In the friction pivot of a folding drone arm, disc springs outside a fork must press on a washer inside it without bending the fork's cheek. The bush that passes this force slides in an 11 mm bore through the 8 mm cheek and round a 7.96 mm pin; 1,200 are needed a year. Outside, it meets a disc spring with an 8.2 mm bore that presses with 3.7 kN. Inside, it presses on a phenolic washer of 16 × 8.2 mm, whose face lies 2.5 mm from the cheek. The washer drags it round with up to 7 N m, which it must resist against the fork's flat floor, 9 mm from the pin's axis. The joint gets wet with spray.

The bush has to slide but not turn. If it turned, the rubbing would move from the washer to the bush's bore and end. So its flange is round like the washer, 16 mm, but drawn out on one side to an 11 mm wide flat, 8.9 mm from the axis. That leaves 0.1 mm to the fork's floor, and the flat's corner stops any turn.

The flange is 2 mm thick, which leaves 0.5 mm behind it, so that slightly thick washers don't bring it against the cheek. The body is 10.96 mm across for a sliding fit and 11.5 mm long overall, so it stands 1 mm out of the cheek and the spring touches only the bush.

Stainless 303 turns easily and stands the spray. I turn the bush, ream its bore to 8 mm and mill the flange. Over the washer's face 3.7 kN makes 25 MPa.

CAD program (CadQuery, mm):

```python
"""Thrust bush. z = 0 is the face that rubs on the washer."""

from math import sqrt
import cadquery as cq

PAD_Z = 23
FOLD_PIN = (-3, -32)
FOLD_PIN_D = 8
FORK_W = 34
FORK_GAP = 18
WASHER_D = 16
BUSH_D, BUSH_FLANGE_T, BUSH_PLAY, BUSH_PROUD, BUSH_EDGE = 11, 2, 0.5, 1, 0.3
BUSH_KEY_W, BUSH_KEY_PLAY = 11, 0.1  # a flat on the flange lies along the fork's floor, and keeps the bush from turning
STOP_R = -FOLD_PIN[1] - PAD_Z  # from the pin's axis to the fork's floor
PIN_PLAY = 0.04


def tangent_point(centre, r, point, side):
    """Where a line from a point touches a circle; side 1 lies anticlockwise from the point."""
    dx, dy = point[0] - centre[0], point[1] - centre[1]
    along, across = r**2 / (dx**2 + dy**2), side * r * sqrt(dx**2 + dy**2 - r**2) / (dx**2 + dy**2)
    return centre[0] + along * dx - across * dy, centre[1] + along * dy + across * dx


BUSH_L = BUSH_FLANGE_T + BUSH_PLAY + (FORK_W - FORK_GAP) / 2 + BUSH_PROUD


def bush_flange():
    """Round like the washer, and drawn out toward +y to its flat."""
    r, corner = WASHER_D / 2, (BUSH_KEY_W / 2, STOP_R - BUSH_KEY_PLAY)
    x, y = tangent_point((0, 0), r, corner, -1)
    return (
        cq.Workplane("XY")
        .moveTo(-x, y)
        .threePointArc((0, -r), (x, y))
        .lineTo(*corner)
        .lineTo(-corner[0], corner[1])
        .close()
    )


bush = (
    bush_flange()
    .extrude(BUSH_FLANGE_T)
    .copyWorkplane(cq.Workplane("XY"))
    .circle((BUSH_D - PIN_PLAY) / 2)
    .extrude(BUSH_L)
    .faces(">Z")
    .workplane()
    .hole(FOLD_PIN_D)
    .faces(">Z")
    .edges()
    .chamfer(BUSH_EDGE)
)

result = bush
```
